- Guides the measuring spindle of a hand-held rubber hardness tester. Two are used, centred 58 mm apart on one axis.
- The spindle is hardened stainless steel, 3.95 mm in diameter, and slides 3 mm.
- Each bush sits in a brass stem with a 6 mm H7 bore. The seat can be up to 6.5 mm deep and is cut to suit the bush.
- Once everything is fitted, the spindle needs 0.03 mm of play on diameter. Expect fitting to close the bore by about 0.02 mm.
- Side load from the gear teeth reaches about 7 N for an instant.
- No oil: it would collect talc and drag on a reading that must be good to 0.075 N.
- 16,000 a year.

The bush must run dry against hardened steel with little friction, so I choose phosphor bronze. It is a plain ring, turned from bar in one chucking.

The bore is made 4.00 mm. Fitting takes 0.02 mm, leaving 3.98 mm round the 3.95 mm spindle, which is the play asked for.

Outside it is 6.03 mm, nominally 0.03 mm tight in the stem, so a press fit holds it without a screw or adhesive. The wall is 1 mm.

A length of 5 mm fits the seat and gives a bearing longer than its bore. At 7 N the pressure is 7 / (3.95 x 5) = 0.35 N/mm², which is low for bronze. Both outer edges have a 0.3 mm chamfer, so either end can enter first and the fitter need not sort them.

CAD program (CadQuery, mm):

```python
"""Guide bush."""

import cadquery as cq

EDGE = 0.3
TURNED_PRESS = 0.03
BUSH_BORE, BUSH_D, BUSH_L = 4, 6, 5

result = (
    cq.Workplane("XY")
    .circle((BUSH_D + TURNED_PRESS) / 2)
    .extrude(BUSH_L)
    .edges("%CIRCLE")
    .chamfer(EDGE)
    .faces(">Z")
    .workplane()
    .hole(BUSH_BORE)
)
```
